Below the touchpad of a rack console, a left and a right button work two switches on the touchpad's circuit board. Design what the finger presses, for 20,000 consoles a year.

Datum: the board's top face, at the centre of the opening in the deck. Millimetres, -y toward the user.

- Opening: 83.0 (x) by 20.2 (y), shared by both buttons. The deck's underside is at z = 2.9 and its top at 5.4.
- Switches: tops at z = 4.3, at x = ±20.7, y = -3. They click at 1 N after 0.25 and spring back.
- Board: 1.6 thick, front edge at y = -32.5, with two free holes of 2.6 diameter at x = ±30, y = -29. Screw heads lie at x = ±49.
- The closed screen is at z = 7.4 and must not touch the buttons.
- Each button must work alone, without rattle, and add little to the switch's force.

Two loose buttons would need guides and could rattle. One ABS injection moulding holds both on springy arms.

Each button is 40.4 x 19, with 1 mm between them and 0.6 to the opening. They stand 5.5 above the board, 0.1 proud of the deck. Inside they are hollow up to 4.4, which leaves 0.1 of play over the switch.

Each hangs on two arms, 18 long, 4 wide and 1 thick, so it moves alone. At the switch the pair's stiffness is about 0.3 N/mm. Taking up 0.35 mm of play and click adds about 0.1 N to the switch's 1 N.

The arms run forward to a common bar, 3.2 high in the space of 2.9 between board and deck. The deck holds it down without screws, and deck and board both give a little to take up the extra 0.3. The board's thickness alone varies by about 0.16 either way, and over a thin board a bar of 2.9 would be loose and the buttons would rattle. At 3.2 it keeps 0.14 of squeeze there, with the other parts at their drawn sizes. Two pegs of 2.4 diameter locate it in the board's holes.

CAD program (CadQuery, mm):

```python
"""Touchpad buttons. z = 0 is the board's top. Each button hangs on two arms from a bar that lies between board and deck."""

import cadquery as cq

DECK_Z = 23
DECK_WALL = 2.5
PCB = 1.6
PAD_Z = 16 + PCB
BUTTON_SIZE = (40.4, 19)
BUTTON_PITCH = 41.4
BUTTON_ARM = 18
BUTTON_LIFT = 1
BUTTON_PEGS = (-30, 30)
SWITCH_H = 4.3
SWITCH_PLAY = 0.1
BAR_Y = -BUTTON_SIZE[1] / 2 - BUTTON_ARM - 1.5
BAR_SQUEEZE = 0.3  # the bar is higher than its space, and so stays tight over a thin board
SWITCH_X = [-BUTTON_PITCH / 2, BUTTON_PITCH / 2]
UP = (True, True, False)


def button_bodies(width, depth, radius, height):
    body = (
        cq.Workplane("XY", origin=(0, 0, BUTTON_LIFT))
        .placeSketch(cq.Sketch().rect(width, depth).vertices().fillet(radius))
        .extrude(height, taper=2)
        .faces(">Z")
        .edges()
        .fillet(0.6)
    )
    left, right = [body.translate((x, 0, 0)) for x in SWITCH_X]
    return left.union(right)


w, d = BUTTON_SIZE
pockets = button_bodies(w - 2.4, d - 2.4, 1, SWITCH_H + SWITCH_PLAY - BUTTON_LIFT)
arms = (
    cq.Workplane("XY", origin=(0, -d / 2 - BUTTON_ARM / 2, BUTTON_LIFT))
    .pushPoints([(x + a, 0) for x in SWITCH_X for a in (-14, 14)])
    .box(4, BUTTON_ARM + 1, 1, centered=UP)
)
bar = cq.Workplane("XY", origin=(0, BAR_Y, 0)).box(2 * w, 3, DECK_Z - DECK_WALL - PAD_Z + BAR_SQUEEZE, centered=UP)
pegs = (
    cq.Workplane("XY")
    .pushPoints([(x, BAR_Y) for x in BUTTON_PEGS])
    .circle(1.2)
    .extrude(-PCB)
)

result = button_bodies(w, d, 1.6, 4.5).cut(pockets).union(arms).union(bar).union(pegs)
```
